Under each motor of a small folding quadcopter goes a landing foot that also shuts in the motor and its wires. Datum: motor axis, x outward along the arm, heights from the ground.

- The motor's tube ends at 5.8, with a 6.2 mm bore. It has 1.6 mm wide slots through both sides from 6.8 to 13.3, and another in its outer side, open below.
- The motor's base is at 8.2. Two 0.5 mm leads leave it, turn and climb a slot in the tube's inner side, 3.6 mm from the axis. The slot is at least 1.6 mm wide and open below, and runs out through a 3.6 mm wide flat at x = −4.05, which leans out to −4.13 at 13.3.
- They continue in the arm's channel, 2.8 mm wide, open below at 13.3. From x = −10.9 it narrows to 1.4 mm, with a roof at 15.6 between x = −12.1 and −13.4. The leads must be held there. The arm turns close over the body, whose floor lies 0.1 mm under it, when folded out to x = −8.4, and whose hinge collar lies 0.05 mm under it out to −13.1, so nothing may stand below 13.3 there. On its hinge the arm can also ride up 0.05 mm.
- The 29 g aircraft stands on four feet and falls from 1 m.
- Fitted without tools; 1.2 million a year.

Three jobs meet here: standing, backing the motor and keeping the leads in. One ABS piece does them all and snaps in from below.

The fin is 3.6 mm wide and runs from the ground to the arm, with a 2.4 mm radius at its toes. It is hollow, so the leads can turn upward inside it.

A plug enters the tube and ends 0.2 mm under the motor, which cannot then drop out. Its two barbs catch in the side slots by about 0.4 mm, and a key in the outer slot stops it from turning.

A 1.0 mm cover closes the arm's channel. At its end a tongue rises to 15.2, leaving 0.4 mm under the roof, so it squeezes the 0.5 mm leads by 0.1 mm. At 15.1 it would only touch them, and the barbs have 0.15 mm of play, so when the arm rides up the tongue could sink 0.05 + 0.05 = 0.1 mm onto the hinge collar and let them go. A 0.05 mm crush rib on each flank therefore makes it 1.5 mm wide, to wedge it in the 1.4 mm slot. If the ribs slip, the tongue can sink by the whole squeeze, so the grip still depends on them and on tolerances and has to be tested.

The mould parts along the fin, with one slide for the hollow.

The model, in CadQuery:

```python
"""Foot."""

import math
import cadquery as cq

WALL = 1.0
DRAFT = 0.6
ARM_L = 15.5
PLAY = 0.12
WAY_W = 1.4
WAY_IN_Z = 15.35
CLAMP_X = (2.1, 3.4)
ARM_Z0 = 13.3
POD_R = 4.0
POD_Z0 = 5.8
POD_Z1 = 24.2
SLOT_W = 1.6
SLOT_Z = 6.8
FIN_W, FIN_X, TOE_R = 3.6, -5.2, 2.4
FLAT_R = 4.05
CHANNEL_X = 4.6
CHANNEL_W = 2.8
LATCH_PLAY, MOTOR_PLAY = 0.15, 0.2
MOTOR_D = 6.0
MOTOR_L = 15.0
MOTOR_TOP = POD_Z1 - WALL
MOTOR_Z = MOTOR_TOP - MOTOR_L
LEAD_D = 0.5
LEAD_SQUEEZE = 0.1
RIB_R, RIB_H = 0.2, 0.05  # crush ribs: radius, and height over the tongue's flanks


def lean(height):
    return height * math.tan(math.radians(DRAFT))


COVER_END = CLAMP_X[0] - ARM_L


def foot_pocket():
    """The hollow of the fin, in which the leads turn upward."""
    def ring(z, x1, grow):
        x0, y = -FLAT_R - grow, SLOT_W / 2 + grow
        return cq.Wire.makePolygon(
            [cq.Vector(x0, -y, z), cq.Vector(x1, -y, z), cq.Vector(x1, y, z), cq.Vector(x0, y, z)], close=True)
    toe = 2.0
    middle = ring(POD_Z0, 1.9, 0)
    lower = cq.Solid.makeLoft([ring(toe, -1.3, -lean(POD_Z0 - toe)), middle], True)
    upper = cq.Solid.makeLoft([middle, ring(MOTOR_Z, 1.9, lean(MOTOR_Z - POD_Z0))], True)
    return cq.Workplane(obj=lower).union(cq.Workplane(obj=upper))


def make_foot():
    """Fin-shaped foot, about the motor's axis. It backs the motor, and covers the leads up the pod and under the arm."""
    plug, back = MOTOR_D / 2 + 0.03, -FLAT_R - lean(ARM_Z0 - POD_Z0)
    top, barb = MOTOR_Z - MOTOR_PLAY, SLOT_Z + LATCH_PLAY
    fin = (
        cq.Workplane("XZ")
        .polyline([(FIN_X, 0), (-1.3, 0), (POD_R - 0.4, POD_Z0 - 0.3), (POD_R - 0.4, POD_Z0), (-FLAT_R, POD_Z0),
                   (back, ARM_Z0), (FIN_X - 0.1, ARM_Z0)])
        .close()
        .extrude(FIN_W / 2, both=True)
        .edges("|Y").edges("<Z").fillet(TOE_R)
    )
    cover_x = CHANNEL_X + PLAY - ARM_L
    cover = (
        cq.Workplane("XY", origin=(cover_x, 0, ARM_Z0))
        .box(back - 0.02 - cover_x, CHANNEL_W - 0.1, WALL, centered=(False, True, False))
    )

    # Tongue, as wide as the arm's slot, that squeezes the leads where they enter the hinge
    jaw, end = WAY_IN_Z - LEAD_D / 2 + LEAD_SQUEEZE, CHANNEL_X + 1 - ARM_L
    tongue = (
        cq.Workplane("XZ")
        .polyline([(COVER_END, ARM_Z0), (end, ARM_Z0), (end, ARM_Z0 + WALL), (CLAMP_X[1] - ARM_L, jaw), (COVER_END, jaw)])
        .close()
        .extrude(WAY_W / 2, both=True)
        .edges("|Y").edges("<X").edges(">Z").fillet(0.3)
    )

    # A crush rib on each flank, with a lead-in, wedges it in the slot
    rib = (
        cq.Workplane("XZ")
        .polyline([(0, 0), (RIB_R, 0), (RIB_R, 1.2), (RIB_R - 0.1, 1.6), (0, 1.6)])
        .close()
        .revolve(360, (0, 0, 0), (0, 1, 0))
    )
    for way in (1, -1):
        tongue = tongue.union(
            rib.translate((sum(CLAMP_X) / 2 - ARM_L, way * (WAY_W / 2 + RIB_H - RIB_R), ARM_Z0)))

    # Plug with two barbs that snap into the pod's side slots, and a key in its outer slot
    stopper = (
        cq.Workplane("XZ")
        .polyline([(0, POD_Z0), (plug, POD_Z0), (plug, top - 0.3), (plug - 0.3, top), (plug - WALL, top),
                   (plug - WALL, SLOT_Z), (0, SLOT_Z)])
        .close()
        .revolve(360, (0, 0, 0), (0, 1, 0))
    )
    latch = (
        cq.Workplane("YZ")
        .polyline([(plug - 0.3, barb), (plug + 0.42, barb), (plug + 0.42, barb + 0.15), (plug - 0.3, top - 0.1)])
        .close()
        .extrude(SLOT_W / 2 - 0.1, both=True)
    )
    key = (
        cq.Workplane("XY", origin=(plug - 0.5, 0, POD_Z0))
        .box(POD_R - 0.4 - (plug - 0.5), SLOT_W, SLOT_Z - POD_Z0, centered=(False, True, False))
    )
    return (
        fin.union(cover)
        .union(tongue)
        .union(stopper)
        .union(latch)
        .union(latch.mirror("XZ"))
        .union(key)
        .cut(foot_pocket())
    )


result = make_foot()
```
